Above each driven wheel of an indoor cart, a cover must keep floor dust away from the electronics. This piece is its front, top and rear, between two upright side walls 140.3 mm apart. The wheel is 170 mm across, its axle 85 mm above the ground, and it can rise 14 mm. The piece stands on the cart's floor sheet, 107 mm up, around an opening 193.6 mm long centred on the axle. Between heights of 145 and 190 mm, a sensor recess comes within 80 mm ahead of the axle. Inside, the wheel's guide ends at 223 mm with a flat top 108 mm long. It pushes up with 230 N, which a frame bar laid over this piece takes. Two screw heads, 10.5 mm wide and 3.3 mm high, stand on the guide 40 mm before and behind the axle, 28 mm from the inner wall. Yearly need: 400.

The cover has to pass between a rising tyre and the sensor recess, so a plain box won't do. I fold one strip of 1.2 mm DC01 with six bends: a short upright foot, a slope inward to a knee 77 mm from the axle at a height of 144 mm, a steeper flank, and a flat top.

The knee is the tight place. With the wheel fully up, its inside is 88 mm from the axle, which leaves 3 mm to the tyre. Outside, it stays about 3 mm short of the recess.

The flat top lies on the guide at 223 mm and is 116 mm long inside, enough for the guide's 108 mm. The sheet there is only squeezed between guide and frame bar, so it needs no more thickness. Two 13 mm holes let the screw heads through. Laser cutting and bending suit 400 a year without tools of their own.

The part in CadQuery (millimetres):

```python
"""Housing arch. Own axes: x along the cart from the axle, y up from the ground, z outward from the middle of the cart; the inner wall's face is at z = 142."""

import cadquery as cq

FLOOR_Z, FLOOR_T = 105, 2
BASE_Z = FLOOR_Z + FLOOR_T
SKIN, SKIN_R = 1.2, 1.2  # sheet, inside bend radius
WHEEL_D = 170
TRACK = 500
AXLE_Z, WHEEL_Y = WHEEL_D / 2, TRACK / 2
SHAFT_AF = 15
BRAKE_BACK = -57
BRAKE_HUB_L = 3
DROOP = 20
SLIDER_W = 40
CLAMP_GAP = 0.5
CLAMP_FACE = CLAMP_GAP - SHAFT_AF / 2
AXLE_Y = WHEEL_Y + BRAKE_BACK - BRAKE_HUB_L - SLIDER_W / 2  # line of the two screw heads, from the middle of the cart
ROD_D = 12
ROD_L = 165
ROD_PITCH = 80
DROOP_RING = (22, ROD_D, 5)
ROD_Z = AXLE_Z + CLAMP_FACE - DROOP - DROOP_RING[2]
ROD_TOP = ROD_Z + ROD_L
GUIDE_T = 5
HOUSING_X, HOUSING_Y, HOUSING_FOOT, HOUSING_KNEE, INNER_WALL_T = 98, (140, 283.5), 8, (77, 144), 2
ARCH_Y, ARCH_Z, ARCH_HALF, ARCH_HOLE = (HOUSING_Y[0] + INNER_WALL_T, HOUSING_Y[1] - SKIN), ROD_TOP + GUIDE_T + SKIN, 60, 13
ROD_HOLES = [(s * ROD_PITCH / 2, 0) for s in (1, -1)]


def bent(line, width, t=SKIN, r=SKIN_R):
    """A bent sheet, width long in z: t thick to the left of the line, with the inside radius r."""
    points = [cq.Vector(*p) for p in line]
    ways = [(b - a).normalized() for a, b in zip(points, points[1:])]
    lefts = [cq.Vector(-w.y, w.x) for w in ways]
    others = [p + (m + n) * (t / (1 + m.dot(n))) for p, m, n in zip(points, [lefts[0], *lefts], [*lefts, lefts[-1]])]
    sheet = cq.Workplane("XY").polyline([(p.x, p.y) for p in [*points, *reversed(others)]]).close().extrude(width)
    for p, q, a, b in zip(points[1:], others[1:], ways, ways[1:]):
        left = a.cross(b).z > 0
        sheet = sheet.edges(cq.selectors.NearestToPointSelector((p.x, p.y, width / 2))).fillet(r + t * left)
        sheet = sheet.edges(cq.selectors.NearestToPointSelector((q.x, q.y, width / 2))).fillet(r + t * (not left))
    return sheet


def housing_line():
    """A wheel housing from the side, front to rear; its knees pass between the lifted tyre and the sensor recess."""
    half = [(HOUSING_X, BASE_Z), (HOUSING_X, BASE_Z + HOUSING_FOOT), HOUSING_KNEE, (ARCH_HALF, ARCH_Z)]
    return [*half, *[(-x, z) for x, z in reversed(half)]]


arch = bent(housing_line(), ARCH_Y[1] - ARCH_Y[0]).translate((0, 0, ARCH_Y[0]))

# the heads of the rods' screws find these
holes = (
    cq.Workplane("XZ", origin=(0, ARCH_Z, AXLE_Y))
    .pushPoints(ROD_HOLES)
    .circle(ARCH_HOLE / 2)
    .extrude(2 * SKIN, both=True)
)

result = arch.cut(holes)
```
